Background: a 130 g figure dances by sliding its two shoes on a table. Each shoe is hollow and open below, and needs a closing piece that it slides on.

Datum: the middle of the shoe's underside.

- The underside is tilted 5 degrees, with its outer edge up. Its middle is 0.85 mm above the table.
- The shoe has a rebate 1 mm deep. At its mouth it is 33.6 mm long and 14.4 mm wide, a rounded rectangle, alike at toe and heel. Its sides close in by 6.5 degrees.
- The rebate's ledge is about 0.6 mm wide.
- The piece must stand flat on the table over several millimetres of width.
- It slides 4 mm each way, up to 150 times a minute, on polished or grippy tables, and may be pressed down with 25 N.
- 100,000 a year, for left and right shoes.

A plain plate in a tilted shoe would touch the table along one edge. The underside is therefore cut level over the inner half, which gives a flat strip about 6.3 mm wide. The outer half stays parallel to the shoe and rises clear of the table.

The plate fills the rebate and stands 0.8 mm out of it, so it is 1.8 mm thick in the outer half and about 1.2 mm at the inner edge. A gap of 0.12 mm all round leaves room for glue. If the sides only drew in by another 0.2 mm below the shoe, the level cut would leave just 0.06 mm of that at the inner edge, and the level strip would end in a sharp corner of 105 to 110 degrees, which can catch as the shoe slides. Its rim is therefore rounded to a radius of 0.2 mm. The rounding is 0.14 mm high, and even at the inner edge the plate stands 0.23 mm out of the shoe. It runs out about 1 mm past the middle, where the edge of the outer half is 0.14 mm clear of the table. Between shoe and rounding the sides draw in by up to about 0.1 mm, for draft.

Toe and heel are alike, so the same piece, turned round, fits the other shoe and one mould serves both. It is ABS, gated on the hidden top, so the sliding face carries no gate mark.

The model, in FreeCAD:

```python
"""Sole. In the shoe's frame. Its inner half is levelled to the floor, on which it slides"""

import math
import FreeCAD as App
import Part
from FreeCAD import Vector

DRAFT = 0.75  # degrees
LEAN = 5
SHOE_Z = 0.85
SHOE_ROWS = [
    (0, 16.4, -17.8, 17.8, 5),
    (0.7, 17, -18.1, 18.1, 5),
    (2.3, 16.7, -17.9, 17.2, 5),
    (3.8, 15.7, -17, 15.2, 4.8),
    (5, 14, -15.4, 12.6, 4.6),
    (5.8, 11.9, -12.6, 10, 4.6),
    (6.3, 10.2, -8.2, 7.2, 5),
]
SOLE_INSET, SOLE_SUNK, SOLE_PROUD, SOLE_GAP = 1, 1, 0.8, 0.12
SOLE_EDGE = 0.2  # radius of the rim that slides on the floor


def sin(degrees):
    return math.sin(math.radians(degrees))


def cos(degrees):
    return math.cos(math.radians(degrees))


def tan(degrees):
    return math.tan(math.radians(degrees))


def spline(points, ways):
    """The smooth cubic through points, with a knot at each. ways: its derivatives at both ends"""
    last = len(points) - 1
    poles = [points[0], points[0] + ways[0] * (1 / 3), *points[1:-1], points[-1] - ways[1] * (1 / 3), points[-1]]
    # Each sweep brings the curve closer to the points, by a factor of 4 or more
    for _ in range(40):
        for i in range(1, last):
            before = 1.5 if i == 1 else 1.0
            after = 1.5 if i == last - 1 else 1.0
            poles[i + 1] = (points[i] * 6.0 - poles[i] * before - poles[i + 2] * after) * (1 / (6 - before - after))
    curve = Part.BSplineCurve()
    curve.buildFromPolesMultsKnots(poles, [4] + [1] * (last - 1) + [4], [float(k) for k in range(last + 1)], False, 3)
    return curve.toShape()


def oval(x, y0, y1, z0, z1, n, mid):
    """The outline across X at x: y0 to y1 wide at height mid, z0 to z1 high. n: 2 an ellipse, 5 nearly square, as (above, below). Both halves lean in from mid, as the shoe's rebate does."""
    y, half, edges = (y0 + y1) / 2, (y1 - y0) / 2, []
    turns = [k * math.pi / 400 for k in range(401)]
    for high, power in zip((z1 - mid, z0 - mid), n if isinstance(n, tuple) else (n, n)):
        lean = tan(2 * DRAFT) * abs(high)
        rise = [abs(math.sin(t)) ** (2 / power) if 0 < k < 400 else 0 for k, t in enumerate(turns)]
        fine = [Vector(x, y + (half - lean * r) * math.copysign(abs(math.cos(t)) ** (2 / power), math.cos(t)), mid + high * r) for t, r in zip(turns, rise)]
        run = [0.0]
        for a, b in zip(fine, fine[1:]):
            run.append(run[-1] + (b - a).Length)
        points = [fine[0]]
        for k in range(1, 16):
            s = run[-1] * k / 16
            i = next(i for i in range(400) if run[i + 1] > s)
            points.append(fine[i] + (fine[i + 1] - fine[i]) * ((s - run[i]) / (run[i + 1] - run[i])))
        points.append(fine[-1])
        ways = [Vector(0, -lean, way * high).normalize() * (run[-1] / 16) for way in (1, -1)]
        edges.append(spline(points, ways))
    return Part.Wire(edges)


def shoe_row(height, width, toe, heel, fullness, inset=0):
    return (height, toe + inset, heel - inset, inset - width / 2, width / 2 - inset, fullness, 0)


def sole_row(height, more=0):
    return shoe_row(height, *SHOE_ROWS[0][1:], SOLE_INSET + more + height * tan(LEAN + 2 * DRAFT))


def edge_row(turn):
    """The outline over the floor, turn degrees up the rim's radius. Toe and heel draw in further, for draft."""
    _, width, toe, heel, fullness = SHOE_ROWS[0]
    return shoe_row(SOLE_EDGE * (1 - cos(turn)), width, toe + SOLE_EDGE / 2, heel - SOLE_EDGE / 2, fullness, SOLE_INSET + SOLE_GAP + SOLE_EDGE * (1 - sin(turn)))


upright = App.Placement(Vector(0, 0, 0), App.Rotation(Vector(0, 1, 0), -90))
level = App.Placement(Vector(0, 0, -SHOE_Z / cos(LEAN)), App.Rotation(Vector(0, 1, 0), LEAN - 90))  # the floor

# The rim's radius, in steps of 18 degrees, then the plate in its rebate
rim = [oval(*edge_row(turn)).transformed(level.toMatrix()) for turn in range(0, 73, 18)]
plate = [oval(*sole_row(height, SOLE_GAP)).transformed(upright.toMatrix()) for height in (0, SOLE_SUNK)]
part = Part.makeLoft(rim + plate, True, True)
# The outer half stays parallel to the shoe
part = part.common(Part.makeBox(40, 40, 10, Vector(-20, -20, -SOLE_PROUD)))

result = part
Part.show(result)
```
